The rear half of a small robot's head closes a hollow face shell along a flat seam. At the seam the face is 22.6 mm wide and 26.8 mm high, with 1.6 mm walls and 1 mm radii at the two top corners. One screw of 2.3 mm joins the halves from behind. Its boss is on the centreline, 10.2 mm above the lower edge, and passes 1.4 mm through the seam toward the back. When the toy folds, the head slides into a slot 24.2 mm wide, so nothing may stand out at the sides. Children pinch the head with perhaps 20 N, and the toy gets dropped. The halves must not slip sideways on each other. 60,000 are needed a year.

With a single screw, the seam itself has to stop the halves from slipping sideways or turning. Four small tongues, two at each side, reach 1.4 mm into the face shell and lie 0.1 mm inside its walls.

The outline repeats the face's, so the seam is flush and the head keeps 0.8 mm at each side of the slot. The shell is 4.5 mm deep, and its back slopes in toward the crown. Side walls are 1.6 mm and the back 1.4 mm.

The screw's head sits in a well 5.2 mm across and 1.5 mm deep, standing about 0.4 mm proud of the back, and clamps a 1.6 mm floor onto the face's boss. That well is also a pillar: a pinch from behind goes through it into the boss, instead of bending the thin back.

Moulded in ABS, it parts at the seam. Tongues and well all lie along the pull, so the mould needs no slides.

The model, in CadQuery:

```python
"""Head back. The origin lies in the seam, on the centreline, 4.8 mm below the lower edge; y points up, z toward the face."""

import cadquery as cq

WALL = 1.6
DRAFT, RIB_DRAFT = 1, 0.6
SMALL = 2.3
HEAD_HALF = 11.3
HEAD_BASE = 4.8
HEAD_TOP = 31.6
HEAD_BACK = -4.5
HEAD_SCREW = (0, 15)
HEAD_SEAT = -1.4


def slope(by):
    """A side view, drawn out right across the piece."""
    return (
        cq.Workplane("YZ")
        .polyline([(0, 1), (0, HEAD_BACK + by), (22, HEAD_BACK + by), (33, -1.4 + by), (33, 1)])
        .close()
        .extrude(80, both=True)
    )


def ribs(x0, x1, end):
    """Two ribs on each side, narrowing from the floor to end."""
    places = [(side * (x0 + x1) / 2, y + 1.5) for side in (-1, 1) for y in (7.5, 19)]
    return (
        cq.Workplane("XY", origin=(0, 0, -3.2))
        .pushPoints(places)
        .rect(x1 - x0, 3)
        .extrude(end + 3.2, taper=RIB_DRAFT)
    )


def disc(d, start, end, draft=0):
    """A round prism at the screw, narrowing from start to end."""
    return cq.Workplane("XY", origin=(*HEAD_SCREW, start)).circle(d / 2).extrude(end - start, taper=draft)


width, height = 2 * HEAD_HALF, HEAD_TOP - HEAD_BASE
front = cq.Workplane("XY", origin=(0, (HEAD_BASE + HEAD_TOP) / 2, 0))

shell = (
    front.placeSketch(cq.Sketch().rect(width, height).vertices(">Y").fillet(1))
    .extrude(HEAD_BACK, taper=DRAFT)
    .intersect(slope(0))
)
cavity = (
    front.rect(width - 2 * WALL, height - 2 * WALL)
    .extrude(HEAD_BACK, taper=DRAFT)
    .intersect(slope(1.4))
)
back = shell.cut(cavity).union(ribs(8.3, 9.6, 1.4)).union(ribs(9, 10.4, 0))

# A sunk seat for the screw head, from the outer face to the face that is clamped.
mouth = 2 * SMALL + 0.5 + 0.02 * (HEAD_SEAT - HEAD_BACK)
back = (
    back.union(disc(mouth + 2.6, HEAD_BACK + WALL / 2, HEAD_SEAT, RIB_DRAFT))
    .cut(disc(mouth, HEAD_BACK, HEAD_SEAT - WALL, RIB_DRAFT))
    .cut(disc(SMALL + 0.3, HEAD_SEAT - WALL, HEAD_SEAT))
)

result = back
```
